A robot car for schools needs 4,000 of these a year. The hub joins a gearmotor's plastic shaft to a soft tyre, and pupils fit and remove it by hand. Distances run outward from the gearbox's face.

- Shaft: 5.4 mm round with two flats 3.7 mm apart, ending at 9.1 mm. A round collar reaches 0.6 mm.
- A pip 4 mm in diameter stands 1.8 mm out from the gearbox, 11.25 mm from the axis.
- Two screw heads 5.6 mm in diameter stand 2.4 mm out from the gearbox, 22.4 mm from the axis.
- The car's deck ends at 2.1 mm, below the axle, and the rim must pass it.
- Tyre: middle plane at 16.35 mm; two beads, each 2.6 mm wide and 50.9 mm in bore, with 19.8 mm between them. It is hollow between the beads, at least 56 mm in diameter.
- Load: 7 N at the tyre's middle, and 0.08 N m when the motor stalls.
- Indoor use.

At 4,000 a year a small mould pays, and ABS is tough enough to be pushed on and off a shaft.

The shaft ends well short of the tyre's middle, so the boss reaches inward, to 1.6 mm from the gearbox, and gets a seat 7.5 mm deep. At stall the flats carry about 80 N mm / 2.6 mm = 31 N, or some 2 MPa. Four small ribs in the seat stand 0.1 mm proud. The shaft presses them flat, which gives grip without a tight bore tolerance.

The rim starts 1.5 mm past the deck and 1.2 mm past the screw heads. The beads sit on 52 mm seats, and a band 19.5 mm wide keeps them apart. It is 1 mm higher at its outer end; draft brings it down to 0.6 mm near the inner end, where a bevel leaves a step of 0.3 mm at the bead.

Five spokes, 2 mm thick with a rib behind each, lie near the outer face. The mould parts under them, so two halves form everything without slides. The boss is cored from outside, which leaves walls of about 1.8 mm (2.7 mm beside the shaft's flats), so it cools fairly evenly and hardly sinks.

The part in FreeCAD (millimetres):

```python
"""Wheel hub. z runs outward from the wheel's inner face, which lies 3.6 mm from the gearbox's face.

motor_x and wheel_inner_x are measured from the car's middle.
"""

import math
import FreeCAD as App
import Part
from FreeCAD import Vector

wheel_width = 25.5
wheel_inner_x = 51.5
rim_d = 52
rim_wall = 1.8
bead_width = 3
band_rise = 1  # keeps the tyre's beads apart
spoke_count = 5
spoke_thickness = 2
spoke_root_width = 11
spoke_tip_width = 5
spoke_disc_d = 18
spoke_rib = (1.2, 5)
boss_d = 9
boss_proud = 2
boss_core_d = 5.8
boss_web = 1.8
crush_rib = (0.8, 0.1)  # four in the hub's seat: diameter, and what the shaft presses flat
draft = 1
motor_x = 38.5
shaft_d = 5.4
shaft_af = 3.7
shaft_length = 37
hub_parting = wheel_width - bead_width
shaft_in_hub = motor_x + shaft_length / 2 - wheel_inner_x
ORIGIN = Vector(0, 0, 0)
Z = Vector(0, 0, 1)


def polygon_face(points):
    return Part.Face(Part.makePolygon(points + points[:1]))


def line(a, b):
    return Part.LineSegment(a, b).toShape()


def arc(a, b, c):
    return Part.Arc(a, b, c).toShape()


def polar(radius, angle, z=0):
    return Vector(radius * math.cos(angle), radius * math.sin(angle), z)


def around(shapes):
    """Copies of the shapes for every spoke."""
    return [s.rotated(ORIGIN, Z, i * 360 / spoke_count) for i in range(spoke_count) for s in shapes]


def shaft_section():
    """The TT gearmotor's shaft end: 5.4 round, 3.7 across two flats."""
    r, x = shaft_d / 2, shaft_af / 2
    y = math.sqrt(r**2 - x**2)
    return Part.Face(Part.Wire([
        arc(Vector(x, y, 0), Vector(0, r, 0), Vector(-x, y, 0)),
        line(Vector(-x, y, 0), Vector(-x, -y, 0)),
        arc(Vector(-x, -y, 0), Vector(0, -r, 0), Vector(x, -y, 0)),
        line(Vector(x, -y, 0), Vector(x, y, 0)),
    ]))


def spoke_star():
    """The disc and its spokes, drafted inwards; the draft runs round each inner corner as a cone."""
    inset = spoke_thickness * math.tan(math.radians(3 * draft))
    up = Vector(0, 0, spoke_thickness)
    disc_r = spoke_disc_d / 2
    tip_x = bore + 0.8
    lean = math.atan((spoke_root_width - spoke_tip_width) / 2 / tip_x)
    side_distance = spoke_root_width / 2 * math.cos(lean)
    turn = math.acos(side_distance / disc_r)
    corner_angle = math.pi / 2 - lean - turn
    gap_middle = math.pi / spoke_count
    tip_top_y = (side_distance - inset - (tip_x - inset) * math.sin(lean)) / math.cos(lean)

    sides, lower, upper = [], [], []
    tips, tip_tops = [], []
    for s in (-1, 1):
        corner = polar(disc_r, s * corner_angle, hub_parting)
        disc_top = polar(disc_r - inset, s * corner_angle, spoke_top)
        middle_top = corner + up - polar(inset, s * (corner_angle + turn / 2))
        side_top = corner + up - polar(inset, s * (corner_angle + turn))
        tip = Vector(tip_x, s * spoke_tip_width / 2, hub_parting)
        tip_top = Vector(tip_x - inset, s * tip_top_y, spoke_top)
        sides.append(polygon_face([corner, tip, tip_top, side_top]))
        sides.append(line(corner, disc_top).revolve(corner, Vector(0, 0, s), math.degrees(turn)))
        lower.append(line(corner, tip))
        upper.append(line(side_top, tip_top))
        upper.append(arc(disc_top, middle_top, side_top))
        tips.append(tip)
        tip_tops.append(tip_top)
    sides.append(polygon_face([tips[0], tips[1], tip_tops[1], tip_tops[0]]))
    lower.append(line(tips[0], tips[1]))
    upper.append(line(tip_tops[0], tip_tops[1]))

    # the disc's edge up to the next spoke
    next_angle = 2 * gap_middle - corner_angle
    sides.append(line(corner, disc_top).revolve(ORIGIN, Z, math.degrees(next_angle - corner_angle)))
    lower.append(arc(corner, polar(disc_r, gap_middle, hub_parting), polar(disc_r, next_angle, hub_parting)))
    upper.append(arc(disc_top, polar(disc_r - inset, gap_middle, spoke_top),
                     polar(disc_r - inset, next_angle, spoke_top)))

    caps = [Part.Face(Part.Wire(Part.sortEdges(around(edges))[0])) for edges in (lower, upper)]
    return Part.Solid(Part.Shell(around(sides) + caps))


slope = math.tan(math.radians(draft))
seat, bore, band = rim_d / 2, rim_d / 2 - rim_wall, rim_d / 2 + band_rise
spoke_top = hub_parting + spoke_thickness

rib_middle = (bore + boss_d / 2) / 2
rib_length, rib_width = bore - boss_d / 2 + 1.6, spoke_rib[0] + 0.1
rib_wires = []
for depth in (0, spoke_rib[1]):
    x, y = rib_length / 2 - depth * slope, rib_width / 2 - depth * slope
    z = hub_parting - depth
    rib_wires.append(Part.makePolygon([
        Vector(rib_middle - x, -y, z), Vector(rib_middle + x, -y, z), Vector(rib_middle + x, y, z),
        Vector(rib_middle - x, y, z), Vector(rib_middle - x, -y, z)]))
rib = Part.makeLoft(rib_wires, True, True)
boss_height = hub_parting + boss_proud
boss = Part.makeCone(boss_d / 2, boss_d / 2 + boss_height * slope, boss_height, Vector(0, 0, -boss_proud))
ribs = boss.multiFuse(around([rib])).removeSplitter()

rim_profile = [
    (bore + hub_parting * slope, 0), (seat - 0.3, 0), (seat - bead_width * slope, 0.3), (seat, bead_width),
    (band - 0.7, bead_width), (band - hub_parting * slope, bead_width + 0.7), (band, hub_parting),
    (seat, hub_parting), (seat - bead_width * slope, wheel_width - 0.3), (seat - 0.3, wheel_width),
    (bore + 0.4, wheel_width), (bore, hub_parting)]
rim = polygon_face([Vector(x, 0, z) for x, z in rim_profile]).revolve(ORIGIN, Z, 360)
hub = rim.fuse(spoke_star()).removeSplitter()
hub = hub.fuse(ribs).removeSplitter()

# where the ribs run into the rim
rib_ends = []
for e in hub.Edges:
    c = e.CenterOfMass
    if hub_parting - spoke_rib[1] - 0.1 < c.z < hub_parting - 0.1 and bore - 0.2 < math.hypot(c.x, c.y) < bore + 0.3:
        rib_ends.append(e)
hub = hub.makeFillet(0.4, rib_ends)

hub = hub.fuse(Part.makeCone(boss_d / 2 + 0.4, boss_d / 2 + 0.2, 0.8, Vector(0, 0, spoke_top))).removeSplitter()
core_depth = wheel_width - shaft_in_hub - boss_web
hub = hub.cut(Part.makeCone(boss_core_d / 2, boss_core_d / 2 + core_depth * slope, core_depth,
                            Vector(0, 0, wheel_width - core_depth)))
shaft = shaft_section().extrude(Vector(0, 0, boss_proud + shaft_in_hub))
hub = hub.cut(shaft.translated(Vector(0, 0, -boss_proud))).removeSplitter()

# the boss's own rim is centred on the axis, the mouth's edges are not
mouth = [e for e in hub.Edges
         if e.CenterOfMass.z < -boss_proud + 0.01 and math.hypot(e.CenterOfMass.x, e.CenterOfMass.y) > 1]
hub = hub.makeChamfer(0.5, mouth)

rib_d, crush = crush_rib
crush_x, crush_y = (shaft_af + rib_d - 2 * crush) / 2, shaft_af / 4
crush_ribs = [Part.makeCylinder(rib_d / 2, boss_proud + shaft_in_hub - 1, Vector(x, y, 1 - boss_proud))
              for x in (-crush_x, crush_x) for y in (-crush_y, crush_y)]
hub = hub.multiFuse(crush_ribs).removeSplitter()

result = hub
Part.show(result)
```
